In the left wing of a drone, two spars end their work inboard at a thicker joiner tube, and this rib passes the load across. Heights count from the wing's flat underside, lengths aft from the spars. The spars are 5 mm tubes, one over the other, with axes at 2.7 and 41.6 mm; they run 12° forward toward the tip, and the upper one falls 2° on the way. The joiner's sleeve, 20 mm outside, lies 96 mm aft with its axis at 11.5 mm, tilted 0.75° to the underside, which it nears toward the tip. It is glued into the rib and carries the rib's twist on to the wing's root. The rib stands in a slot 14 mm wide through the foam wing, and its top and bottom must follow the section, about 44 mm deep at the spars and 34 at the sleeve, as film is ironed over it. A gust sends 100 N upward from spars to sleeve. We make 20 a year.

Load arrives at the spars and leaves 96 mm further aft, so the rib works as a short beam, bent by at most 100 N x 96 mm = 9.6 N m. The sleeve takes this up as twist, with 1.1 MPa of shear in its glue. An I-section of the wing's full depth suits the bending, and with its slanting seats it is a natural piece for nylon powder printing in PA12.

The flanges are 1.4 mm thick and 13.8 mm wide, to fill the slot; the upper one thickens toward the root with the wing, to 2.3 mm at its inboard edge near the sleeve. Just ahead of the sleeve they lie about 35 mm apart and carry 280 N, or 14 MPa in the lower one. The web is 1.2 mm.

The spars lie in round-bottomed grooves open at top and bottom, so they can be laid in after the rib. The sleeve's bore is 20.2 mm for glue, follows the tilt of 0.75° and has a ring 1.7 mm thick, thinning to 1.3 mm where it meets the underside at the outboard edge. An upright stiffener runs through each of these seats, from flange to flange.

The part in FreeCAD (millimetres):

```python
"""Joiner rib left. An I-beam of the wing's full depth.

The origin lies on the level of the wing's flat underside, at the leading edge of its root: x runs aft, with the spars
at 80.6 in the rib's middle, and z up. The rib is drawn for the right wing and mirrored, so it stands at y = -342.5.
"""

import FreeCAD as App
import Part
from FreeCAD import Vector

FIT = 0.2
ROOT, TIP, LEAD, SPAN, HINGE = 604, 244, -107, 928, 85  # chords to the sharp edge, x of the tip's leading edge, span, hinge ahead of the sharp edge
DECK_SLOPE, DECK_START, NOSE_HEIGHT = 0.135, 0.35, 0.022  # the upper side is flat behind DECK_START
UPPER_NOSE = [(0, NOSE_HEIGHT), (0, 0.055), (0.16, DECK_SLOPE * (1 - 0.16)), (DECK_START, DECK_SLOPE * (1 - DECK_START))]  # Bezier points, in chords
LOWER_NOSE = [(0, NOSE_HEIGHT), (0, 0.006), (0.018, 0), (0.042, 0)]
WING_ROOT, DIHEDRAL = Vector(715, 215, 84), 0.75
SLOT_W = 14
SPAR_AT = 0.255
SPAR_D = 5
JOINER_X, JOINER_Z, WING_SLEEVE = 892, 100, 20  # place of the main joiner, its sleeve in a wing
JOINER_RIB_Y, RIB_WEB, RIB_FLANGE = 342.5, 1.2, 1.4  # in the wing's frame; the rib fills a slot
COLLAR_HUB_D = 23.6
HINGE_GAP = 1
WING_FRAME = App.Placement(WING_ROOT, App.Rotation(Vector(1, 0, 0), DIHEDRAL))


def between(a, b, share):
    return a + (b - a) * share


def on_panel(y, along, height=0):
    """The point at span y whose place in the section is given in chords."""
    chord = between(ROOT, TIP, y / SPAN)
    return Vector(LEAD * y / SPAN + along * chord, y, height * chord)


def bezier(points):
    curve = Part.BezierCurve()
    curve.setPoles(points)
    return curve


def crest(along):
    """Height of the curved upper side, in chords."""
    curve = bezier([Vector(*p) for p in UPPER_NOSE])
    return min((curve.value(k / 2000) for k in range(2001)), key=lambda spot: abs(spot.x - along)).y


def aerofoil(y):
    """The wing's section ahead of the hinge."""
    upper, lower = ([on_panel(y, *p) for p in nose] for nose in (UPPER_NOSE, LOWER_NOSE))
    sharp_x = on_panel(y, 1).x
    top_x = sharp_x - HINGE - HINGE_GAP / 2
    top = Vector(top_x, y, DECK_SLOPE * (sharp_x - top_x))
    corners = [upper[-1], top, Vector(top_x, y, 0), lower[-1]]
    lines = [Part.LineSegment(a, b).toShape() for a, b in zip(corners, corners[1:])]
    return Part.Wire([bezier(upper).toShape()] + lines + [bezier(lower[::-1]).toShape()])


def spar_line(up):
    """Root and tip end of the upper or lower spar's axis."""
    sink = SPAR_D / 2 + FIT
    height = crest(SPAR_AT) if up > 0 else 0
    return [on_panel(y, SPAR_AT, height) - Vector(0, 0, up * sink) for y in (0, SPAN)]


def u_groove(start, end, d, opening):
    """A round-bottomed groove along a line, open toward a direction."""
    run = end - start
    across = opening.cross(run).normalize()
    out = run.cross(across).normalize()
    a, b = start - across * (d / 2), start + across * (d / 2)
    bottom = Part.Arc(a, start - out * (d / 2), b).toShape()
    sides = Part.makePolygon([b, b + out * (2 * d), a + out * (2 * d), a])
    return Part.Face(Part.Wire([bottom] + sides.Edges)).extrude(run)


def slot(x1, x2, y, width, height):
    """The track of a cutter along x."""
    r = width / 2
    track = Part.Wire([
        Part.LineSegment(Vector(x1, y - r, 0), Vector(x2, y - r, 0)).toShape(),
        Part.Arc(Vector(x2, y - r, 0), Vector(x2 + r, y, 0), Vector(x2, y + r, 0)).toShape(),
        Part.LineSegment(Vector(x2, y + r, 0), Vector(x1, y + r, 0)).toShape(),
        Part.Arc(Vector(x1, y + r, 0), Vector(x1 - r, y, 0), Vector(x1, y - r, 0)).toShape(),
    ])
    return Part.Face(track).extrude(Vector(0, 0, height))


def disc(x, y, z, d):
    """A round face across y, of two halves that meet above and below its centre."""
    r = d / 2
    top, bottom = Vector(x, y, z + r), Vector(x, y, z - r)
    return Part.Face(Part.Wire([
        Part.Arc(top, Vector(x - r, y, z), bottom).toShape(),
        Part.Arc(bottom, Vector(x + r, y, z), top).toShape(),
    ]))


def strip(x, y, z, width, height):
    """A rectangular face across y, centred on its point."""
    corners = [(-1, -1), (1, -1), (1, 1), (-1, 1), (-1, -1)]
    return Part.Face(Part.makePolygon([Vector(x + i * width / 2, y, z + k * height / 2) for i, k in corners]))


y = JOINER_RIB_Y
spars = [between(*spar_line(up), y / SPAN) for up in (1, -1)]
sleeve = WING_FRAME.inverse().multVec(Vector(JOINER_X, WING_ROOT.y + y, JOINER_Z))

# bays beside the web, around the spars and the sleeve
section_y = y + SLOT_W / 2
bays = Part.Face(aerofoil(section_y)).makeOffset2D(-RIB_FLANGE, 2)
for spot in (spars[0], sleeve):  # the spars lie above each other
    bays = bays.cut(strip(spot.x, section_y, spot.z, RIB_FLANGE, 120))
for spot, d in ((spars[0], SPAR_D + 6), (spars[1], SPAR_D + 6), (sleeve, COLLAR_HUB_D)):
    bays = bays.cut(disc(spot.x, section_y, spot.z, d))

# from just ahead of the spars to just behind the main sleeve
rib = slot(round(on_panel(y, SPAR_AT).x) - 5, sleeve.x + COLLAR_HUB_D / 2, y, SLOT_W - FIT, 60)
rib = rib.common(Part.makeLoft([aerofoil(0), aerofoil(SPAN)], True, True))
axis = App.Rotation(Vector(1, 0, 0), -DIHEDRAL).multVec(Vector(0, 1, 0))
rib = rib.cut(Part.makeCylinder((WING_SLEEVE + FIT) / 2, 2 * SLOT_W, sleeve - axis * SLOT_W, axis))
for up in (1, -1):
    root, tip = spar_line(up)
    rib = rib.cut(u_groove(between(root, tip, -0.01), between(root, tip, 1.01), SPAR_D + FIT / 2, Vector(0, 0, up)))
for way in (1, -1):
    start = bays.translated(Vector(0, y + way * RIB_WEB / 2 - section_y, 0))
    for bay in start.Faces:
        rib = rib.cut(bay.extrude(Vector(0, way * SLOT_W, 0)))

result = rib.removeSplitter().mirror(Vector(0, 0, 0), Vector(0, 1, 0))
Part.show(result)
```
